Two wafers lie 10 mm apart in a centring station. On each arm of a carrier a lower pad sits on a wing, and an upper pad on a finger above it. This part keeps wing and finger apart. x and y are from the wafer axis, with the carrier closed.

- Finger: 5.5 mm thick. Each pad is level with the top of its support; pitch 10 ±0.1 mm.
- Two M2.5 screws clamp the stack at x 161.5, y 35.5 and 45.5. Two 2.5 mm pins at y 40.5 and 57 locate the finger directly on the wing.
- The lower wafer enters through this gap, its edge out to x 151.3.
- The carrier's thicker root ends at y 30; a tower wall limits x to 168.
- Static charge must pass from finger to wing. Both are anodised aluminium, left bare where the spacer seats.
- The opposite arm is a mirror image; one design should fit both.
- 600 a year, cleanroom.

A pitch of 10 mm less the 5.5 mm finger leaves 4.5 mm, and that is the spacer's thickness. It is also the gap that the lower wafer enters by.

Charge has to cross both flat faces. Anodised aluminium would block it, so the milled 6061-T6 is nickel-plated, which conducts and protects the surface. At about 5 µm it hardly alters the pitch.

The outline runs from x 152 to 166 and from y 30.5 to 63. That keeps 0.7 mm to a passing wafer's edge even with the carrier closed, 2 mm to the limit at the tower wall, and 0.5 mm to the carrier's root. 

All four holes are 2.9 mm, clear of both screws and pins. The pins then locate the finger on the wing without the spacer forcing them aside.

The faces are flat and alike and the holes go straight through, so the same piece, turned over, fits the mirrored arm.

CAD program (build123d, mm):

```python
"""Wide spacer."""

from build123d import *

HANG = (Align.CENTER, Align.CENTER, Align.MAX)
CLEAR = {2: 2.4, 2.5: 2.9, 3: 3.4, 4: 4.5, 5: 5.5}
SPACER_T = 4.5
BACK_CORNER = 3
ROOT_PLAY = 0.5
SPACER_HEEL = 4.5
ROOT_X = 157
FINGER_DOWEL_D = 2.5
WIDE = dict(angle=24, back=166, root=30, neck=146, heel=(154, 27.5), finger_heel=153, seat=(163, -13), spacer=(152, 63), screws=[(161.5, 35.5), (161.5, 45.5)], dowels=[(161.5, 40.5), (161.5, 57)])


def drill(places, diameter, depth):
    with Locations(*places):
        Cylinder(diameter / 2, depth, align=HANG, mode=Mode.SUBTRACT)


hand = WIDE

(nose, end), back, root = hand["spacer"], hand["back"], hand["root"] + ROOT_PLAY
with BuildPart() as part:
    with BuildSketch():
        Polygon((ROOT_X, root), (back, root), (back, end - BACK_CORNER), (back - BACK_CORNER, end), (nose, end), (ROOT_X, root + SPACER_HEEL), align=None)
    extrude(amount=SPACER_T / 2, both=True)
    drill([(x, y, SPACER_T / 2) for x, y in hand["screws"]], CLEAR[2.5], SPACER_T)
    drill([(x, y, SPACER_T / 2) for x, y in hand["dowels"]], CLEAR[FINGER_DOWEL_D], SPACER_T)

result = part.part
```
